- Grips the jacket of a 4 to 7 mm cable, so that a 120 N tug spares the solder joints.
- Datum: rear face of the connector's insert; distances toward the cable.
- Insert: takes the forward thrust. A tab 4.2 mm wide and 2 mm long, 5.85 to 6.95 mm from the axis, stops rotation. Solder cups reach 5 mm back, within 5.6 mm of the axis.
- Shell: bore ⌀14.3 mm, widening to ⌀14.6 mm at its end, 15 mm back.
- Nut: inner cone, 30° to the axis, from ⌀16 mm at 18.5 mm to a ⌀8.4 mm throat at 25.1 mm when fully home. It is greased, turned by hand to about 0.5 Nm, and can stop several millimetres short.
- Goes on from the side, after the cores are soldered. No tools, no loose screws.
- -20 to +60 °C.
- 200,000 a year.

One piece has to flex, slide on the cone and grip, so it is moulded in acetal as a three-jaw collet.

A sleeve of ⌀14.1 mm and 5 mm length fits the shell's bore and surrounds the solder joints. Its open side, 4.4 mm wide, springs over the cable and then takes the insert's tab.

Each jaw stands on a flat leaf, 1.8 mm thick and 7.2 mm wide at the root, with R2 corners against tearing. The leaf bears the cone's thrust and its sideways drag.

The cone meets a knee of ⌀9 mm right above four saw teeth, so the thread sets the grip, not the leaf. I estimate 100 N a jaw at 0.5 Nm; if the teeth hold 0.6 of it, that is 180 N, still to be tested. At rest the last tooth leaves 2.4 mm, so a 4 mm cable always spreads the jaws. The teeth face the insert and bite when the cable is pulled.

The part in FreeCAD (millimetres):

```python
"""Chuck."""

import FreeCAD as App
import Part
from FreeCAD import Vector
from math import radians, tan

DRAFT = 0.55  # of cores and hidden walls
TAPER = tan(radians(DRAFT))
BODY_END = 32
THREAD_D = 17
PITCH = 1
INSERT_END = 26
TAB_W = 4.2
BUSH_Y = BODY_END
CONE_Y = 12.5
CONE_ANGLE = 30
CHUCK_R, CHUCK_WALL, SLEEVE_L = 7.05, 1, 5
JAW_ANGLES, JAW_W, JAW_TEETH_W, JAW_TIP_W, JAW_FILLET = (180, 60, 300), 7.2, 2.8, 2.7, 2
FLEX_T, FLEX_W, FLEX_END, FLEX_Z, FLEX_ANGLE = 1.8, 6.8, 14, 6.8, 6  # each jaw stands on a flat leaf, which bears the cone's thrust and drag
BACK_R, KNEE_R, JAW_TIP_R = 6.2, 4.5, 3  # the jaws' backs fit the shell's bore on the thickest cable
CLAMP_TRAVEL = 0.15  # the cone meets the empty jaws so far before it is home
KNEE_Y = BUSH_Y + CLAMP_TRAVEL + CONE_Y + ((THREAD_D - PITCH) / 2 - KNEE_R) / tan(radians(CONE_ANGLE)) - INSERT_END
TEETH_D, TEETH, TOOTH_L, TOOTH_H, TOOTH_STEP = 2.4, 4, 1, 0.35, 0.12  # the steps lie level on a cable of 6.5
TEETH_Y = KNEE_Y - 2.4
TEETH_END, CHUCK_L = TEETH_Y + (TEETH - 1) * TOOTH_L, TEETH_Y + TEETH * TOOTH_L
OPEN_W = TAB_W + 0.2  # the open side takes the insert's tab

ORIGIN, AXIS = Vector(0, 0, 0), Vector(0, 1, 0)


def strip(edge):
    """The outline of a strip from one of its two like edges."""
    return [*edge, *[(-x, y) for x, y in reversed(edge)]]


def face(points):
    """The flat face within a closed outline."""
    return Part.Face(Part.makePolygon([*points, points[0]]))


def plate(outline, z, height):
    """An outline in x and y, extruded up from z."""
    return face([Vector(x, y, z) for x, y in outline]).extrude(Vector(0, 0, height))


def bar(outline, half_width):
    """An outline in y and z, extruded to both sides."""
    return face([Vector(-half_width, y, z) for y, z in outline]).extrude(Vector(2 * half_width, 0, 0))


def turned(outline):
    """An outline in radius and y, revolved about the y axis."""
    return face([Vector(r, y, 0) for r, y in outline]).revolve(ORIGIN, AXIS, 360)


def flex_z(y):
    """The flat back of a jaw at y, from the axis."""
    return FLEX_Z - (y - SLEEVE_L) * tan(radians(FLEX_ANGLE))


def at_jaws(body):
    """A copy of the body, drawn about +z, at each jaw."""
    return [body.rotated(ORIGIN, AXIS, angle) for angle in JAW_ANGLES]


def chuck_bore():
    """The inside of the chuck: the sleeve, and under each jaw a flat that runs along leaf and wedge to saw teeth that face the insert."""
    roots = [(TEETH_Y + i * TOOTH_L, TEETH_D / 2 + TOOTH_H + (TEETH - 1 - i) * TOOTH_STEP) for i in range(TEETH)]
    teeth = [p for y, z in roots[:-1] for p in ((y, z), (y, z - TOOTH_H))]
    inner = CHUCK_R - CHUCK_WALL
    bore = turned([(0, 0), (inner, 0), (inner - SLEEVE_L * TAPER, SLEEVE_L), (inner - 0.55, FLEX_END), (JAW_TIP_R - 0.5, TEETH_END), (0, TEETH_END)])
    flat = bar(
        [(SLEEVE_L, inner), *[(y, flex_z(y) - FLEX_T) for y in (SLEEVE_L + 1, FLEX_END)], *teeth, roots[-1], (TEETH_END, inner)],
        CHUCK_R,
    )
    for tool in at_jaws(flat):
        bore = bore.cut(tool)
    return bore


# sleeve, three jaws with round roots and narrow heads, and the open side
chuck = Part.makeCylinder(CHUCK_R + 1, SLEEVE_L, ORIGIN, AXIS)
root_w = JAW_W + 3 * JAW_FILLET
jaw = plate(
    strip([(root_w / 2, 0), (root_w / 2, SLEEVE_L), (JAW_W / 2, SLEEVE_L), (FLEX_W / 2, FLEX_END), (JAW_TEETH_W / 2, TEETH_Y), (JAW_TIP_W / 2, CHUCK_L)]),
    TEETH_D / 2,
    CHUCK_R,
)
root_edges = [
    e for e in jaw.Edges
    if abs(abs(e.CenterOfMass.x) - JAW_W / 2) < 0.1 and abs(e.CenterOfMass.y - SLEEVE_L) < 0.1
]
jaw = jaw.makeFillet(JAW_FILLET, root_edges)
for body in at_jaws(jaw):
    chuck = chuck.fuse(body).removeSplitter()
opening = plate(strip([(OPEN_W / 2, 0), (OPEN_W / 2 + 0.1, SLEEVE_L + JAW_FILLET)]), 0, 2 * CHUCK_R)
chuck = chuck.cut(opening)

# the outside falls away behind the knee, more steeply than the cone, and ends in a funnel for the cable
outside = turned([
    (0, 0), (CHUCK_R, 0), (CHUCK_R - SLEEVE_L * TAPER, SLEEVE_L), (BACK_R, FLEX_END), (KNEE_R, KNEE_Y), (JAW_TIP_R, CHUCK_L),
    (JAW_TIP_R - 0.5, CHUCK_L), (0, TEETH_END - 0.3),
])
chuck = chuck.common(outside)

# flat backs
back = bar([(SLEEVE_L, CHUCK_R), *[(y, flex_z(y)) for y in (SLEEVE_L + 2, CHUCK_L)], (CHUCK_L, CHUCK_R)], JAW_W)
for tool in at_jaws(back):
    chuck = chuck.cut(tool)

result = chuck.cut(chuck_bore()).removeSplitter()
Part.show(result)
```
